Each arm of the drone hangs on a horizontal carbon tube, 44 mm outside and 41 inside, and this part ties the tube's inner end to the frame. Take the body's centre and the tube's axis as datum.

The tube ends 112.5 mm from the centre. The frame has two thin sheets: a tray whose upper face lies 31.15 below the axis, and a deck whose underside lies 16 above it. From 110.5 outward the deck is cut away, 25 to each side of the axis, to make room for the tube and its holder. M4 screws go down into the tray at 105 from the centre, 9 to each side. Through the deck they come down at 105.5, 20 to each side; the tray's screws must be reachable from above before the deck goes on.

The motor pulls up with at most 46 N at 600 mm from the centre, over many hours, and stiffness counts more than strength. Four leads, the thickest 3.4 mm, pass through the tube into the body. Quantity: 400 a year.

The moment at the block's screws is 46 N × 0.495 m = 22.8 N m. Between deck and tray, 47.15 mm apart, it becomes about 480 N each way, or 240 N a screw. That is modest, so I put metal where it adds stiffness.

I mill it from 6061 in two main set-ups. From the outer side come a ring and a 2.5 mm web. The ring holds the tube 24.5 mm deep, with 0.1 mm round it for adhesive and a 3.05 mm hole for a pin. Two 2.5 mm ribs stand under the ring. From the inner side comes a rim 10.5 mm deep that joins foot and ears, so the web cannot fold between them.

The foot is 3.5 mm thick, with clearance holes. The ears are 5 mm thick and tapped M4. They stand 31 mm apart, so a driver passes between them to the foot's screws. A 30 mm eye in the web lets the leads through.

The part in build123d (millimetres):

```python
"""Spar block. Takes a spar's bending to the deck by its ears and to the tray by its foot. The spar, a carbon tube, runs outward along z, and y is up; the origin lies on its axis, 111 from the body's centre."""

import math
from build123d import *

CLEAR_M4 = 4.5
WALL = 0.85
LEG_D = 16
LEG_Z = -45
CHANNEL_TOP = LEG_Z + LEG_D / 2
STUD_PAD_T = 4
TRAY_Z, TRAY_T = CHANNEL_TOP + WALL + STUD_PAD_T, 1
TRAY = TRAY_Z + TRAY_T
DECK_Z = 16
SPAR_D = 44
SPAR_PLAY = 0.1
SPAR_PIN_HOLE = 3.05
BLOCK_AT, BLOCK_L, BLOCK_D, BLOCK_LIP, BLOCK_WEB, BLOCK_EYE, BLOCK_FILLET = 111, 26, 46.8, 1.5, 2.5, 30, 3
BLOCK_BACK, BLOCK_CHEEK, BLOCK_WAIST = 10.5, 1.5, -2  # a rim behind the web joins foot and ears; under the waist it narrows to the foot
RIB_X, RIB_T, FOOT_W, FOOT_T, EAR_W, EAR_T = 11, 2.5, 32, 3.5, 9, 5
FOOT_R, FOOT_Y, EAR_R, EAR_Y = 105, 9, 105.5, 20  # the screws: from the middle, and across; a driver passes between the ears to the foot
EAR_END = EAR_Y + EAR_W / 2
SPAR_PIN = BLOCK_L / 2
EDGE_BREAK = 0.5
DOWN = (Align.CENTER, Align.CENTER, Align.MAX)


def turned(*outline):
    """A solid of revolution about z from its half section, as (radius, z)."""
    with BuildPart() as solid:
        with BuildSketch(Plane.XZ):
            Polygon(*outline, align=None)
        revolve(axis=Axis.Z)
    return solid.part


def block_outlines():
    """Seen along the spar: the ring on its two ribs, the web, and the rim behind the web, with the foot and the ears."""
    def mirrored(*corners):
        return Polygon(*corners, *[(-x, y) for x, y in corners[::-1]], align=None, mode=Mode.PRIVATE)

    def on_ring(sketch):
        return [v for v in sketch.vertices() if abs(math.hypot(v.X, v.Y) - BLOCK_D / 2) < 0.01 and abs(v.Y) > 1]

    shield = mirrored((FOOT_W / 2, TRAY), (EAR_END, BLOCK_WAIST), (EAR_END, DECK_Z))
    with BuildSketch() as ring:
        Circle(BLOCK_D / 2)
        with GridLocations(2 * RIB_X, 0, 2, 1):
            Rectangle(RIB_T, -TRAY, align=(Align.CENTER, Align.MAX))
        fillet(on_ring(ring), BLOCK_FILLET)
    with BuildSketch() as web:
        Circle(BLOCK_D / 2)
        add(shield)
        fillet(on_ring(web), BLOCK_FILLET)
    inner, ear, lean = EAR_END - BLOCK_CHEEK, EAR_END - EAR_W, (EAR_END - FOOT_W / 2) / (BLOCK_WAIST - TRAY)
    with BuildSketch() as pocket:
        add(mirrored((FOOT_W / 2 - BLOCK_CHEEK + lean * FOOT_T, TRAY + FOOT_T), (inner, BLOCK_WAIST), (inner, DECK_Z - EAR_T), (ear, DECK_Z - EAR_T), (ear, BLOCK_D)))
        fillet([v for v in pocket.vertices() if v.Y <= BLOCK_WAIST or abs(v.X) > ear + 1], BLOCK_FILLET)
    return ring.sketch, web.sketch, shield - pocket.sketch


def block_holes():
    """The place, with z pointing out, the diameter and the depth: two in the foot, the pin's, and two tapped M4 in the ears."""
    up, down = Rot(-90, 0, 0), Rot(90, 0, 0)
    return [*[(Pos(x, TRAY, FOOT_R - BLOCK_AT) * down, CLEAR_M4, FOOT_T) for x in (FOOT_Y, -FOOT_Y)],
            (Pos(0, BLOCK_D / 2, SPAR_PIN) * up, SPAR_PIN_HOLE, (BLOCK_D - SPAR_D) / 2 + 1),
            *[(Pos(x, DECK_Z, EAR_R - BLOCK_AT) * up, 4, EAR_T + BLOCK_FILLET) for x in (EAR_Y, -EAR_Y)]]


ring, web, rim = block_outlines()
bore = SPAR_D / 2 + SPAR_PLAY
with BuildPart() as block:
    extrude(ring, amount=BLOCK_L)
    extrude(web, amount=BLOCK_WEB)
    extrude(rim, amount=BLOCK_BACK, dir=(0, 0, -1))
    add(turned((0, 0), (BLOCK_EYE / 2, 0), (BLOCK_EYE / 2, BLOCK_LIP), (bore, BLOCK_LIP), (bore, BLOCK_L - EDGE_BREAK), (bore + EDGE_BREAK, BLOCK_L), (0, BLOCK_L)),
        mode=Mode.SUBTRACT)
    for place, d, depth in block_holes():
        with Locations(place):
            Cylinder(d / 2, depth, align=DOWN, mode=Mode.SUBTRACT)

result = block.part
```
